- Closes one long side of a wafer robot, and its top forward of the swing axis. It comes off for service and carries no load.
- Datum: swing axis at deck level; x forward, y toward this side, z up.
- Side: column and front cover's flange end at y 43.5, with M3 threads at (x 69, z 39), (69, 279) and (146, 39).
- Top: front cover's flanges end at z 309.5, with M3 threads at (x 146, y 36), (146, -16) and (59, -17).
- Rear cover: inner face at x -38.5. Its M3 screws enter this part at y 35.5, z 39 and 279.
- A hub 29 mm across turns on the axis through the top. Air is drawn in round it.
- A 40 × 72 mm filter, its outer face centred on (-1, 43, 146), passes 2.7 m³/h out through the side.
- Housing: x to 154, y from -25, base top z 10. Wafer head above z 319.
- ISO class 3 air; 60 a year.

With no load to carry, the cover can be thin sheet. It is laser cut from 1.5 mm 5052-H32, which takes a 1.5 mm inside radius, then bent twice and black anodised. At 60 a year this needs no tooling of its own.

One bend forms the top. The top stops at the swing axis, so it has only half of a 32 mm hole, and the rear cover can close round the hub from behind. The hub turns with 1.5 mm all round, which also lets air in.

The other bend forms a 15 mm flange at the rear. Two self-clinching M3 nuts in it take the rear cover's screws, since 1.5 mm of sheet is too thin for a useful thread. Their holes are drilled after bending, so the bend can't shift them.

Thirty slots of 2 × 20 mm, in three rows, cover 38 × 70 mm in front of the filter. Their 1,200 mm² lets the air out at 0.00075 / 0.0012 = 0.6 m/s. Six 3.4 mm holes take the cover's own screws.

The part in FreeCAD (millimetres):

```python
"""Side cover. The vented side, and the top as far as the swing axis.

The origin is the middle of the housing at deck level; the brief's datum, the swing axis, stands at x -57, y -10.
"""

import math

import FreeCAD as App
import Part
from FreeCAD import Vector

UP = Vector(0, 0, 1)
DOWN = Vector(0, 0, -1)
FRONT = Vector(1, 0, 0)
LEFT = Vector(0, -1, 0)
CLEAR = {2: 2.4, 3: 3.4, 4: 4.5, 5: 5.5}
CASE_L, CASE_W, CASE_TOP = 194, 70, 311
CASE_X, CASE_Y = CASE_L / 2, CASE_W / 2
AXIS_X, AXIS_Y = -57, -10
SHEET, BEND_R = 1.5, 1.5
BEND = SHEET + BEND_R
RELIEF = BEND + 1  # length of the slits beside a flange
COVER_Z = 10.5
FLANGE = 15
SCREW_INSET, TOP_SCREW_Y = 8, 26  # these place the holes over the front cover's threads
REAR_SCREW_Y = 25.5  # leaves room beside the screws for the key to the bolts that hold the robot down
UPRIGHT_X, COVER_SCREW_Z = 12, (39, 279)
TOP_SCREWS = [*[(CASE_X - SCREW_INSET, side * TOP_SCREW_Y) for side in (-1, 1)], (2, SCREW_INSET - CASE_Y)]
SIDE_SCREWS = [(CASE_X - SCREW_INSET, COVER_SCREW_Z[0]), *[(UPRIGHT_X, z) for z in COVER_SCREW_Z]]
REAR_SCREWS = [(REAR_SCREW_Y, z) for z in COVER_SCREW_Z]
CLINCH_HOLE = 4.2
HUB_HOLE = 32
VENT_SLOT, VENT_PITCH, VENT_COUNT, VENT_AT = (2, 20), (4, 25), (10, 3), (-58, 146)


def drill(shape, points, way, diameter, depth):
    return shape.cut([Part.makeCylinder(diameter / 2, depth, Vector(*point), way) for point in points])


def fold(corner, u, u_length, v, v_length, width):
    """A bent strip with legs along u and v from its outer corner, extruded by the vector width."""
    centre = corner + (u + v) * BEND
    toward_corner = (u + v) * (-1 / math.sqrt(2))
    outer = [corner + u * u_length, corner + u * BEND, corner + v * BEND, corner + v * v_length]
    inner = [outer[0] + v * SHEET, outer[1] + v * SHEET, outer[2] + u * SHEET, outer[3] + u * SHEET]
    section = Part.Wire([
        Part.LineSegment(outer[0], outer[1]).toShape(),
        Part.Arc(outer[1], centre + toward_corner * BEND, outer[2]).toShape(),
        Part.LineSegment(outer[2], outer[3]).toShape(),
        Part.LineSegment(outer[3], inner[3]).toShape(),
        Part.LineSegment(inner[3], inner[2]).toShape(),
        Part.Arc(inner[2], centre + toward_corner * BEND_R, inner[1]).toShape(),
        Part.LineSegment(inner[1], inner[0]).toShape(),
        Part.LineSegment(inner[0], outer[0]).toShape(),
    ])
    return Part.Face(section).extrude(width)


def rear_flange(top):
    """A side wall's return flange for the rear cover"""
    end = SHEET - CASE_X
    flange = fold(Vector(end, CASE_Y, COVER_Z), FRONT, FLANGE, LEFT, FLANGE, UP * (top - COVER_Z))
    return drill(flange, [(end, y, z) for y, z in REAR_SCREWS], FRONT, CLINCH_HOLE, SHEET)


wall_top = CASE_TOP - RELIEF
start = SHEET - CASE_X + RELIEF
inside = CASE_Y - SHEET

wall = Part.makeBox(CASE_X - start, SHEET, wall_top - COVER_Z, Vector(start, inside, COVER_Z))
# Behind the top the wall rises to the rear cover; the gaps at this strip's ends are the bend reliefs
wall = wall.fuse(Part.makeBox(AXIS_X - SHEET - start, SHEET, RELIEF - SHEET, Vector(start, inside, wall_top)))

vents = []
for i in range(VENT_COUNT[0]):
    for j in range(VENT_COUNT[1]):
        x = VENT_AT[0] + (i - (VENT_COUNT[0] - 1) / 2) * VENT_PITCH[0]
        z = VENT_AT[1] + (j - (VENT_COUNT[1] - 1) / 2) * VENT_PITCH[1]
        corner = Vector(x - VENT_SLOT[0] / 2, inside, z - VENT_SLOT[1] / 2)
        vents.append(Part.makeBox(VENT_SLOT[0], SHEET, VENT_SLOT[1], corner))
wall = wall.cut(vents)
wall = drill(wall, [(x, CASE_Y, z) for x, z in SIDE_SCREWS], LEFT, CLEAR[3], SHEET)

top = fold(Vector(AXIS_X, CASE_Y, CASE_TOP), DOWN, RELIEF, LEFT, CASE_W, FRONT * (CASE_X - AXIS_X))
top = drill(top, [(AXIS_X, AXIS_Y, CASE_TOP)], DOWN, HUB_HOLE, SHEET)
top = drill(top, [(x, y, CASE_TOP) for x, y in TOP_SCREWS], DOWN, CLEAR[3], SHEET)

result = wall.multiFuse([rear_flange(CASE_TOP - BEND), top]).removeSplitter()
Part.show(result)
```
